A child scoops and dumps dry sand with this bucket, on the front of a toy loader. Datum: its tilt axis, at the toy's centre plane, in mm.

- Two arms carry it, at x 14 to 19.5 each side, with round ends of 4.4 radius. A 2.5 mm pin passes through each.
- On each pin a 4 x 1.5 rubber ring is to be squeezed against the arm's inner face, to hold the bucket at any tilt.
- An imitation link between the arms ends 3.5 behind the axis, within x ±6.
- At their lowest the arms hold the axis 15.6 above the floor; the bucket, lying level, must clear it.
- It should be nearly as wide as the toy, which is 110.
- Load 60 g of sand, about 40 cm³, plus knocks and shoves.
- Safe for children of three and over.
- 100,000 a year.

The bucket needs volume, width and a tilt joint with friction. It is a grey PP moulding with 1.4 mm walls, drawn out through its own mouth, so the side walls flare by 1.5°. It is 102 mm wide, and its floor lies at most 12.0 mm below the axis, which leaves 3.6 mm to the ground. The lip has ten broad, blunt teeth, and a spill guard stands above the back.

Two lugs, 2.2 mm thick, stand 0.2 mm inside the arms, outside the link. Each has a 2.7 mm hole and a 7 mm seat that grips the rubber ring and squeezes it from 1.5 to 1.15 mm against the arm. Slides in the mould form both.

Level full it holds an estimated 65 cm³, well over the 40 asked. A child can therefore load it beyond the 60 g.

The part in CadQuery (millimetres):

```python
"""Front bucket, drawn mouth down about its tilt axis. When it lies level, y points down and z to the rear."""

from math import radians, tan
import cadquery as cq

WALL, DRAFT, FINE_DRAFT, PLAY, FAR = 1.4, 1, 0.6, 0.2, 250
RIVET_D = 2.5
RING_BORE, CORD, GLAND = 4, 1.5, 1.15  # ORING 4x1.5, and its height when squeezed
RING_D = RING_BORE + 2 * CORD
ARM_X = (14, 19.5)
TIP_R = 4.4
LUG_T = 2.2
TILT_FACE = ARM_X[0]
FRONT_HALF, FRONT_TEETH = 50.5, (10, 0.55, 5, -41)  # count, share of the pitch, and where the gaps begin in y and end in z
FRONT_SHELL = [(-31.5, -50), (-18.5, -6.5), (-11.5, -7.5), (-8, -5), (10.5, -5), (12.2, -50)]
FRONT_BEND = 14.5
FRONT_MOUTH = [(-32, -14.5), (-21.5, -19), (4, -37.5), (11.3, -45), (20, -45)]


def inset_corners(corners, inset):
    """The corners of a clockwise outline, moved in so that each side shifts by the inset."""
    points = [cq.Vector(*c) for c in corners]
    sides = [(b - a).normalized() for a, b in zip(points, points[1:] + points[:1])]
    return [
        p + (a + b).cross(cq.Vector(0, 0, inset)) * (1 / (1 + a.dot(b)))
        for p, a, b in zip(points, sides[-1:] + sides, sides)
    ]


def raised(line, by):
    return [(y, z + by) for y, z in line]


def across(corners):
    """A side view carried across the full width."""
    return cq.Workplane("YZ", origin=(-FAR, 0, 0)).polyline(corners).close().extrude(2 * FAR)


def below(line):
    """All that lies under a line of the side view."""
    return across([*line, (line[-1][0], -FAR), (line[0][0], -FAR)])


def drafted_width(half):
    """A block that is 2 * half wide at the foot of the shell and narrows upward."""
    return (
        cq.Workplane("XY", origin=(0, 0, FRONT_SHELL[0][1]))
        .rect(2 * half, 2 * FAR)
        .extrude(90, taper=1.5)
    )


def scoop(inset):
    """A bucket's outside, or with an inset its inside, mouth down; it runs on past the mouth."""
    return (
        across(inset_corners(FRONT_SHELL, inset))
        .edges("|X").edges(">Z").edges(">Y")
        .fillet(FRONT_BEND - inset)
        .intersect(drafted_width(FRONT_HALF - inset))
    )


def tooth_gaps(half, teeth, share, y, root):
    """The gaps between the teeth of a lip that lies beyond y."""
    pitch = 2 * half / (teeth - 1 + share)
    gap = pitch * (1 - share) / 2
    return (
        cq.Workplane("XY", origin=(0, y + 12.5, root - 10))
        .rarray(pitch, 1, teeth - 1, 1)
        .rect(2 * (gap + 0.2), 25)
        .extrude(10, taper=DRAFT)
    )


# wear strips
strips = (
    across([(7, -21), (11, -21), (11.9, -46), (5.5, -46)])
    .edges("|X").edges(">Z").edges("<Y")
    .fillet(1)
    .intersect(drafted_width(FRONT_HALF + 0.6))
)

# spill guard
side = FRONT_HALF - 0.2
guard_plan = (
    cq.Sketch()
    .polygon([(34, -28), (side, -24), (side, -16), (-side, -16), (-side, -24), (-34, -28), (34, -28)])
    .vertices("<<Y[1]")
    .fillet(2)
)
guard = (
    cq.Workplane("XY", origin=(0, 0, -24))
    .placeSketch(guard_plan)
    .extrude(14, taper=DRAFT)
    .intersect(below(raised(FRONT_MOUTH, 1.6)))
)

bucket = (
    scoop(0)
    .union(strips)
    .union(guard)
    .cut(scoop(WALL))
    .cut(below(FRONT_MOUTH))
    .cut(tooth_gaps(FRONT_HALF, *FRONT_TEETH))
)

# lugs between the arms, with seats for the rings
x = ARM_X[0] - PLAY
past = 6  # the lug's block starts this far under the height where it is LUG_T thick
spread = 2 * past * tan(radians(FINE_DRAFT))
lug_block = (
    cq.Workplane("XY", origin=(x - LUG_T / 2, 0, -TIP_R - past))
    .rect(LUG_T + spread, 18 + spread)
    .extrude(6 + TIP_R + past, taper=FINE_DRAFT)
)
lug = (
    across([(-6.5, -6), (-4, 4.5), (4, 4.5), (6.5, -9)])
    .edges("|X").edges(">Z")
    .fillet(4)
    .cut(scoop(WALL / 2))
    .intersect(lug_block)
)
rivet_hole = cq.Workplane("YZ", origin=(-FAR, 0, 0)).circle((RIVET_D + PLAY) / 2).extrude(2 * FAR)
ring_seat = cq.Workplane("YZ", origin=(TILT_FACE - GLAND, 0, 0)).circle(RING_D / 2).extrude(GLAND)

bucket = (
    bucket
    .union(lug)
    .union(lug.mirror("YZ"))
    .cut(rivet_hole)
    .cut(ring_seat)
    .cut(ring_seat.mirror("YZ"))
)

result = bucket
```
